If a battery pack leaks, its 57 litres of oil must stay in the cabinet. Design the deck under the packs that catches them and parts the battery bay from the machine bay.

Measure from the middle, the frame's front and the deck's underside. Frame rails and posts leave 840 mm between left and right, and 1,320 mm from 40 mm back. The front and rear rails are set against the deck once it is in place, and welded to it. The lowest pack shelf begins 61 mm up. From below, the deck is supported by a cross wall 890 mm back and by two walls, 373 mm left and 73 mm right, that run forward from it to 190 mm.

Two oil pipes pass through 1,305 mm back: 28 mm thick at 340 mm right, 42.4 mm thick at 365 mm left. Each has a sealed flange with M5 screws 38 mm either side of the pipe, driven from above. A leak sensor stands on the deck, held by its magnet.

Cabinets work at -20 to +40 °C. 500 a year.

57 litres over this area stand 52 mm deep, so the deck has to be a pan. I fold a rim up to 59 mm. At the full 61 mm it would touch the lowest shelf, with no gap for the scatter of folds and welds; now 2 mm are left for that. Inside it measures 834 x 1,316 x 57 mm and holds 63 litres, which leaves 5 mm above one pack's oil.

It is 2 mm S235, cut, folded and coated. The leak sensor's magnet needs a magnetic steel, which rules out aluminium and 304 stainless. The largest field without support, behind the cross wall, is about 470 mm deep. Under 52 mm of oil, 0.00044 MPa, it sees 0.56 x 0.00044 x (470 / 2)² = 14 MPa.

The corners are relieved so that the four flanges fold freely, then butt and are welded tight. At the sides 1 mm stays to the frame, for sealer.

Both pipes get about 4 mm of play in their holes, which their flanges cover. Beside them, M5 collars plunged downward make the thread 4 mm long in 2 mm sheet and leave the flange a flat seat.

CAD program (build123d, mm):

```python
"""Deck. Catches leaking oil. Its corners are welded tight, and sealer closes the seams to the rails."""

import math
from build123d import *

FRAME_W = 920
FRAME_D = 1400
SIDES = (-1, 1)
COLLAR_H = {4: 1.5, 5: 2, 6: 2.4, 8: 3.4}  # of the plunged collars that give a thread in sheet the length of a nut
TUBE = 40
BAY = FRAME_W / 2 - TUBE  # half the clear width
DECK_T = 2
DECK_RIM = 59  # ends 2 under the lowest pack shelf
PAN_R = 3  # inside radius of the panels' folds, whose corners have reliefs
TUB_T = 3
BEARER_H = 20
STACK_Z = TUB_T + BEARER_H
SPARGE_D = 20
OUTLET_Z = 205
INLET_Z = STACK_Z + SPARGE_D / 2
RISER_Y = 1305
RISERS = {"Supply": (340, 28, 1.5, 565, 16, INLET_Z), "Return": (-365, 42.4, 2, 552, 25, OUTLET_Z)}  # x, tube, wall, foot, branch, the port's height on a pack
RISER_FLANGE_HOLES = 76
CUT = Mode.SUBTRACT
ORIGIN = [(0, 0, 0)]
WAYS = {"+X": ((1, 0, 0), (0, 1, 0)), "-X": ((-1, 0, 0), (0, -1, 0)), "+Y": ((0, 1, 0), (-1, 0, 0)),
        "-Y": ((0, -1, 0), (1, 0, 0)), "+Z": ((0, 0, 1), (1, 0, 0)), "-Z": ((0, 0, -1), (1, 0, 0))}


def at(x=0, y=0, z=0, way="+Z", spin=0):
    """A place whose z points along way; on an upright face its y points up."""
    return Location(Plane((x, y, z), x_dir=WAYS[way][1], z_dir=WAYS[way][0])) * Rot(0, 0, spin)


def span(size, middle=0):
    return middle - size / 2, middle + size / 2


def level(spots, z):
    return [(x, y, z) for x, y in spots]


def block(xs, ys, zs, mode=Mode.ADD):
    with Locations(tuple(sum(ends) / 2 for ends in (xs, ys, zs))):
        Box(*(abs(b - a) for a, b in (xs, ys, zs)), mode=mode)


def boss(d, length, spots=ORIGIN, way="+Z", mode=Mode.ADD):
    with Locations(*[at(*spot, way) for spot in spots]):
        Cylinder(d / 2, length, align=(Align.CENTER, Align.CENTER, Align.MIN), mode=mode)


def drill(d, depth, spots=ORIGIN, way="+Z"):
    boss(d, depth, spots, way, CUT)


def prism(sketch, axis, ends, mode=Mode.ADD):
    """Extrudes a section along X (drawn in y, z), Y (in x, z) or Z (in x, y)."""
    plane = {"X": Plane.YZ.offset(ends[0]), "Y": Plane.XZ.offset(-ends[1]), "Z": Plane.XY.offset(ends[0])}[axis]
    extrude(plane * sketch, amount=ends[1] - ends[0], dir=plane.z_dir, mode=mode)


def fold(path, t, axis, ends, r=None):
    """Sheet whose middle follows path, bent at the inside radius r, or at one thickness."""
    r = r or t
    points = [Vector(*p) for p in path]
    normals = [Vector(a.Y - b.Y, b.X - a.X).normalized() for a, b in zip(points, points[1:])]
    pairs = list(zip(normals[:1] + normals, normals + normals[-1:]))
    mitres = [(a + b) * (t / 2 / (1 + a.dot(b))) for a, b in pairs]
    with BuildSketch() as section:
        Polygon(*[p - m for p, m in zip(points, mitres)], *[p + m for p, m in zip(points, mitres)][::-1], align=None)
        for p, m, (a, b) in list(zip(points, mitres, pairs))[1:-1]:
            inward = m * math.copysign(1, a.cross(b).Z)
            fillet(section.vertices().sort_by_distance(p + inward)[0], r)
            fillet(section.vertices().sort_by_distance(p - inward)[0], r + t)
    prism(section.sketch, axis, ends)


def both_sides(half):
    return [(-u, v) for u, v in reversed(half)] + half


def pan(w, h, depth, t, r=PAN_R):
    """A panel with its face on z = 0 and four flanges folded back; corners relieved and butted."""
    def section(size):
        return both_sides([((size - t) / 2, -t / 2), ((size - t) / 2, -depth)])

    relief = r + t + 0.5
    fold(section(h), t, "X", span(w - 2 * relief), r)
    fold(section(w), t, "Y", span(h - 2 * relief), r)
    for s in SIDES:
        block((s * (w / 2 - t), s * w / 2), span(h), (-depth, -relief))
        block(span(w - 2 * t - 0.6), (s * (h / 2 - t), s * h / 2), (-depth, -relief))


def collars(thread, t, spots, way):
    """Tapped collars, plunged along way from spots on the sheet's other face."""
    boss(thread + t, t + COLLAR_H[thread], spots, way)
    drill(thread, t + COLLAR_H[thread], spots, way)


DECK_COLLARS = [(u, RISER_Y) for x, *_ in RISERS.values() for u in span(RISER_FLANGE_HOLES, x)]

with BuildPart() as tray:
    pan(2 * BAY - 2, FRAME_D - 2 * TUBE, DECK_RIM, DECK_T, r=DECK_T)
with BuildPart() as deck:
    with Locations(at(0, FRAME_D / 2, 0, "-Z")):
        add(tray.part)
    for x, d, *_ in RISERS.values():
        drill(round(d) + 4, DECK_T, [(x, RISER_Y, 0)])
    collars(5, DECK_T, level(DECK_COLLARS, DECK_T), "-Z")

result = deck.part
```
